The end covers of our vehicle are 2 mm steel with a long scanner slot cut through them. Above the slot only a band 28 mm high is left, joined to the rest of the cover at its far ends. It needs holding in the middle, at two places per cover and four per vehicle: 800 a year.

Heights are from the deck's top, lengths inward from the band's inner face. The band spans from 5 mm below the deck's top to 23 mm above it. The deck, 5 mm steel, begins 1 mm inward and has an M5 thread 18 mm inward at each place. The cover comes off lengthwise, with tools from above. The slot's view, below the deck, must stay free.

Someone's knee may press on the band with 100 N. The cover is painted after welding.

A flat plate lying on the deck is enough: the knee's 100 N runs along it into the screw, and nothing hangs into the slot below. A knee at the band's upper edge, 20 mm above the plate, also bends the 2 mm band with 2 N m. Over the tab's 60 mm that makes 50 MPa, which mild steel bears well. I cut it by laser from 3 mm S235 and weld its outer edge to the band.

It is 60 mm wide, so the weld supports a good length of the thin band. It is 30 mm deep, which leaves nearly 9 mm of steel behind the screw's hole. The two inner corners are rounded to 5 mm, as hands reach in there.

The hole is 6.6 mm for an M5 screw. That gives 0.8 mm of play all round, which takes up welding error between band and deck. Once the screw is out, the tab slides off the deck together with the cover.

The part in CadQuery (millimetres):

```python
"""Cover tab. Welded inside a cover's top band, and screwed to the deck.

x runs outward from the vehicle's middle, and the band's inner face is x = 615; z = 0 is the deck's top.
"""

import cadquery as cq

HALF_L = 617
SKIN = 2
GAUGE = 3
TAB = (30, 60)
TAB_SCREW_X = 597
CLEARANCE = {3: 3.4, 4: 4.5, 5: 5.5, 6: 6.6, 8: 9, 10: 11}

tab = (
    cq.Workplane("XY", origin=(HALF_L - SKIN - TAB[0] / 2, 0, 0))
    .box(*TAB, GAUGE, centered=(True, True, False))
    .edges("|Z and <X")
    .fillet(5)
    .cut(cq.Workplane("XY", origin=(TAB_SCREW_X, 0, 0)).circle(CLEARANCE[6] / 2).extrude(GAUGE))
)

result = tab
```
